- A levelling rod beside a robot's upper arm: it keeps the wrist from tilting.
- It joins two parallel 30 mm pins, 1,025 mm apart. On each pin sit two opposed taper roller bearings, 30 × 55 × 17, with their inner faces 4 mm apart.
- Toward the pin's root each eye holds a seal of 55 × 7 mm. At the other end it takes a cap that enters 7 mm at 55 diameter, over a lock nut 7 mm thick.
- Load: 340 N m at the wrist on a lever of 97 mm at worst in normal travel, doubled for starts and stops, so 7 kN of push or pull.
- When the arm is pressed into its end stop, a round hub of 53 mm radius comes within 72.5 mm of the rod's centreline, 289 mm from one pin.
- Dust and splashing water. 1,000 a year.

The hub decides the width: 72.5 − 53 leaves 19.5 mm beside the centreline, and the bar takes 16 of them to each side, so it is 32 mm wide. It's 36 mm thick. With rounded edges that is about 1,010 mm², and 830 beside the 6.6 mm fixture holes, so 7 kN gives 8.4 MPa. As a strut it would buckle only near 115 kN.

That leaves 3.5 mm to the hub. A 38 mm bar would leave only 0.5 mm between two raw castings, and each skin can stand about 1 mm proud, so they could strike when the arm is pressed into its end stop.

I sand-cast it in ductile iron, because bar and eyes then come in one piece, with the holes cored. The bar flares into eyes of 48 mm radius over the last 130 mm at each end, well short of the hub.

Each eye is 58 mm wide. A 4 mm shoulder in its middle parts the bearings, and 10 mm remain outside each of them, for the seal on one side and for nut and cap on the other.

The pins' distance sets how level the wrist stays. One side is faced and roughed first, then all four bearing seats are finished in a single set-up.

CAD program (CadQuery, mm):

```python
"""Upper rod."""

import math
import cadquery as cq

UPPER_ARM = 1025
DRAFT, STOCK = 1.5, 3
FIXTURE_D = 6.6  # holes by which a casting is screwed to the machine's table
BEARING_PRESS = 0.02  # shafts m5, housings N7
B32006_D = 55
SEAT_LEAD = 1.5  # the chamfer over which cups and seals are pressed in
EYE_R = 48
LEVEL_EYE_HALF = 29
LEVEL_SHOULDER = 2
THICK = 36


def outline(discs, z, inset=0.0):
    """The wire of a line drawn taut, anticlockwise, round discs (x, y, radius)."""
    discs = [(cq.Vector(x, y), r - inset) for x, y, r in discs]
    spans = []
    for (a, ra), (b, rb) in zip(discs, discs[1:] + discs[:1]):
        out = math.atan2((b - a).y, (b - a).x) - math.acos((ra - rb) / (b - a).Length)
        normal = cq.Vector(math.cos(out), math.sin(out))
        spans.append((a + normal * ra, b + normal * rb))
    start = spans[0][0]
    line = cq.Workplane("XY", origin=(0, 0, z)).moveTo(start.x, start.y)
    for (_, b), (c, _) in zip(spans, spans[1:] + spans[:1]):
        line = line.lineTo(b.x, b.y).tangentArcPoint((c.x, c.y), relative=False)
    return line.close().val()


def slab(discs, half, edge):
    """A cast plate: drafted both ways from its parting, with a radius on its lower and upper edges."""
    inset = half * math.tan(math.radians(DRAFT))
    wires = [outline(discs, -half, inset), outline(discs, 0), outline(discs, half, inset)]
    plate = cq.Workplane(obj=cq.Solid.makeLoft(wires, True))
    return plate.faces("<Z").edges().fillet(edge).faces(">Z").edges().fillet(edge)


def turned(profile):
    """A solid of revolution about Z, from (diameter, z) corners."""
    return (
        cq.Workplane("XZ")
        .polyline([(d / 2, z) for d, z in profile])
        .close()
        .revolve(360, (0, 0), (0, 1))
    )


def boss(r, half, edge):
    """A round cast boss, drafted both ways from its parting."""
    end_d = 2 * (r - half * math.tan(math.radians(DRAFT)))
    piece = turned([(0, -half), (end_d, -half), (2 * r, 0), (end_d, half), (0, half)])
    return piece.faces("|Z").edges().fillet(edge)


def bearing_eye(r, half, shoulder, bearing_d):
    """Both faces of an eye, the seats of two opposed taper roller bearings, and the bore of the shoulder between them."""
    seat = bearing_d - BEARING_PRESS
    upper = [
        (bearing_d - 8, shoulder),
        (seat, shoulder),
        (seat, half - SEAT_LEAD),
        (seat + 2 * SEAT_LEAD, half),
        (2 * r + 4, half),
        (2 * r + 4, half + STOCK + 1),
        (0, half + STOCK + 1),
    ]
    return turned([(d, -z) for d, z in reversed(upper)] + upper)


def straight_rod(length, half):
    """A bar that flares into both eyes."""
    flare, neck = 260, 130
    return [
        (0, 0, EYE_R - 6),
        (neck, -half - flare, -flare),
        (length - neck, -half - flare, -flare),
        (length, 0, EYE_R - 6),
        (length - neck, half + flare, -flare),
        (neck, half + flare, -flare),
    ]


# The bar is 16 wide to each side, which keeps it 3.5 clear of the hub at the arm's end stop
rod = slab(straight_rod(UPPER_ARM, 16), THICK / 2, 12)

eye_boss = boss(EYE_R, LEVEL_EYE_HALF + STOCK, 6)
eye_cut = bearing_eye(EYE_R, LEVEL_EYE_HALF, LEVEL_SHOULDER, B32006_D)
for x in (0, UPPER_ARM):
    rod = rod.union(eye_boss.translate((x, 0, 0)))
for x in (0, UPPER_ARM):
    rod = rod.cut(eye_cut.translate((x, 0, 0)))

fixture_holes = (
    cq.Workplane("XY", origin=(0, 0, -THICK / 2 - 2))
    .pushPoints([(110, 0), (UPPER_ARM - 110, 0)])
    .circle(FIXTURE_D / 2)
    .extrude(THICK + 4)
)

result = rod.cut(fixture_holes)
```
